- Connects the end of a forearm tube to the round, upright bearing housing at its tip.
- Datum: the housing's axis.
- Housing: 110 mm outside diameter, 107 mm high.
- Tube: 90 mm square with 4 mm walls and 1,140 mm long. It is cut square, and ends 70 mm from the axis. It is too long for the shop's milling machine.
- The tube's top is level with the housing's top.
- Load: 1.75 kN downward at the housing's axis, and a twist of 190 N m about the tube.
- The three become one permanent piece, painted, used indoors.
- 60 arms a year, one on each.

A square-cut tube meets a round housing only along a line, and this tube can't go on the mill to be shaped. So I make its last 40 mm separately, from the same 90 x 90 x 4 section in S355. Walls then meet walls at the seam.

The piece is sawn to length, and its far end is milled to a 55 mm radius, the housing's own. The top and bottom walls shrink to 15 mm at the middle, while the sides keep about 38 mm. The whole edge lies against the housing, ready for a weld all round.

Stress doesn't ask for more. At the seam, 1.75 kN on a 70 mm arm is 122 N m, or about 3 MPa in this section, and the twist adds about 3 MPa of shear. A thicker piece would only put a step in the wall at the weld.

CAD program (build123d, mm):

```python
"""Forearm saddle."""

from build123d import *

ARM = 90
ARM_WALL = 4
ARM_TIP = 30
ARM_SEAM = 70  # the tube is longer than the mill's travel, so its coped end is welded on
WRIST_D = 110


def box_section(width, height, wall):
    """Cold-formed hollow section, across x."""
    with BuildSketch(Plane.YZ) as sketch:
        RectangleRounded(width, height, 2 * wall)
        RectangleRounded(width - 2 * wall, height - 2 * wall, wall, mode=Mode.SUBTRACT)
    return sketch.sketch


with BuildPart() as part:
    extrude(box_section(ARM, ARM, ARM_WALL).moved(Pos(-ARM_SEAM, 0, 0)), amount=ARM_SEAM - ARM_TIP)
    Hole(WRIST_D / 2)

result = part.part
```
